We need an adapter between the socket and the knee of a prosthetic leg, 200 a year. Measure down from the centre of the socket's flat bottom face, which is about 94 mm across.

The socket takes four M6 countersunk screws on a 36 mm square, put in from below; their heads are 13.4 mm across. From below comes a receiver with a male M33 × 1.5 thread on the same axis. The thread's end stands 14.7 mm above the receiver's shoulder and must not touch the socket. The shoulder is 40 mm across.

The fitter turns the socket on this thread to set its rotation, then locks it with a hex key. Once locked, nothing may creep: push-off puts 118 N m across the joint, and standing 1000 N. Sweat and rain reach it.

The joint must turn for setting and then lock, so I make a threaded clamp: plate and hub in one, with a 1.5 mm slit at the rear that an M4 screw draws shut. It is milled from stainless 420, which stands the bending and the sweat.

The height is 15 mm, a 5 mm plate on a 10 mm hub, which keeps the 14.7 mm thread clear of the socket. The plate is 53 mm square. The hub is 39 mm across, 3 mm of wall outside the thread. Four scallops let the screw heads in from below and thin that wall to 2 mm at four places.

The slit runs through plate and hub alike. If the rear screws held the plate rigidly, it could not close, so the two rear holes are 0.3 mm longer outward. The pinch screw is therefore tightened first and those two screws after it.

CAD program (FreeCAD, mm):

```python
"""Socket plate. Four-hole plate, in one all round with its slit, threaded hub; the pinch screw is tightened before the two rear screws. z = 0 is the hub's lower end."""

import math
import FreeCAD as App
import Part
from FreeCAD import Vector

PLATE_W, PLATE_T, PLATE_EDGE, PLATE_SLIT = 53, 5, 1.2, 1.5
BOLT_SQUARE, CSK_D = 36, 13.44  # standard four-hole socket face: M6 on a 36 mm square
BOLTS = [(x * BOLT_SQUARE / 2, y * BOLT_SQUARE / 2) for x in (1, -1) for y in (1, -1)]
BOLT_SLOT = 0.3  # the two rear holes are so much longer outward, so that the slit shuts past their screws
HUB_D, HUB_H, SCALLOP_D, HUB_BLEND = 39, 10, 14, 4.2
TURN_D = 33
PINCH_X, PINCH_Z, PINCH_LUG_W, PINCH_SEAT_Y, PINCH_SPOT_D = -22.6, 4.5, 14, -6, 8


def slot_wire(a, b, d, normal):
    """A slot of width d around the centres a and b, square to normal."""
    u = (b - a).normalize() * (d / 2)
    v = normal.cross(u)
    return Part.Wire([
        Part.Arc(a + v, a - u, a - v).toShape(),
        Part.LineSegment(a - v, b - v).toShape(),
        Part.Arc(b - v, b + u, b + v).toShape(),
        Part.LineSegment(b + v, a + v).toShape(),
    ])


def pinch_hole(x, z, size, seat, spot):
    """The room of a screw across a slit: its thread in the far ear, its clearance in the near one, and a seat for its head that opens backward."""
    thread = Part.makeCylinder(size / 2, 20, Vector(x, 0, z), Vector(0, 1, 0))
    clearance = Part.makeCylinder(size / 2 + 0.25, 20, Vector(x, 0, z), Vector(0, -1, 0))
    head = slot_wire(Vector(x - 10, seat, z), Vector(x, seat, z), spot, Vector(0, 1, 0))
    return thread.multiFuse([clearance, Part.Face(head).extrude(Vector(0, -20, 0))])


def make_hub():
    hub = Part.makeCylinder(HUB_D / 2, HUB_H)
    lug = Part.makeBox(PLATE_W / 2, PINCH_LUG_W, HUB_H, Vector(-PLATE_W / 2, -PINCH_LUG_W / 2, 0))
    hub = hub.fuse(lug).removeSplitter()
    corners = [e for e in hub.Edges
               if abs(e.CenterOfMass.z - HUB_H / 2) < 0.001 and -HUB_D / 2 < e.CenterOfMass.x < 0]
    hub = hub.makeFillet(HUB_BLEND, corners)
    return hub.cut([Part.makeCylinder(SCALLOP_D / 2, HUB_H, Vector(x, y, 0)) for x, y in BOLTS])


def make_plate():
    plate = Part.makeBox(PLATE_W, PLATE_W, PLATE_T, Vector(-PLATE_W / 2, -PLATE_W / 2, HUB_H))
    corners = [e for e in plate.Edges if abs(e.CenterOfMass.z - HUB_H - PLATE_T / 2) < 0.001]
    plate = plate.makeFillet((PLATE_W - BOLT_SQUARE) / 2, corners)
    return plate.makeChamfer(PLATE_EDGE, [e for e in plate.Edges if e.CenterOfMass.z < HUB_H + 0.001])


def bolt_slot(x, y, d, z):
    """A rear hole of the plate, or its countersink, at height z."""
    return slot_wire(Vector(x, y, z), Vector(x, y + math.copysign(BOLT_SLOT, y), z), d, Vector(0, 0, 1))


plate = make_plate().fuse(make_hub()).removeSplitter()
plate = plate.cut(Part.makeCylinder(TURN_D / 2, HUB_H + PLATE_T))

csk_depth = (CSK_D - 6.6) / 2
for x, y in BOLTS[:2]:
    plate = plate.cut(Part.makeCylinder(6.6 / 2, PLATE_T, Vector(x, y, HUB_H)))
    plate = plate.cut(Part.makeCone(CSK_D / 2, 6.6 / 2, csk_depth, Vector(x, y, HUB_H)))
for x, y in BOLTS[2:]:
    plate = plate.cut(Part.Face(bolt_slot(x, y, 6.6, HUB_H)).extrude(Vector(0, 0, PLATE_T)))
    plate = plate.cut(Part.makeLoft(
        [bolt_slot(x, y, CSK_D, HUB_H), bolt_slot(x, y, 6.6, HUB_H + csk_depth)], True, True))

plate = plate.cut(Part.makeBox(PLATE_W, PLATE_SLIT, HUB_H + PLATE_T, Vector(-PLATE_W, -PLATE_SLIT / 2, 0)))
plate = plate.cut(pinch_hole(PINCH_X, PINCH_Z, 4, PINCH_SEAT_Y, PINCH_SPOT_D))

result = plate.removeSplitter()
Part.show(result)
```
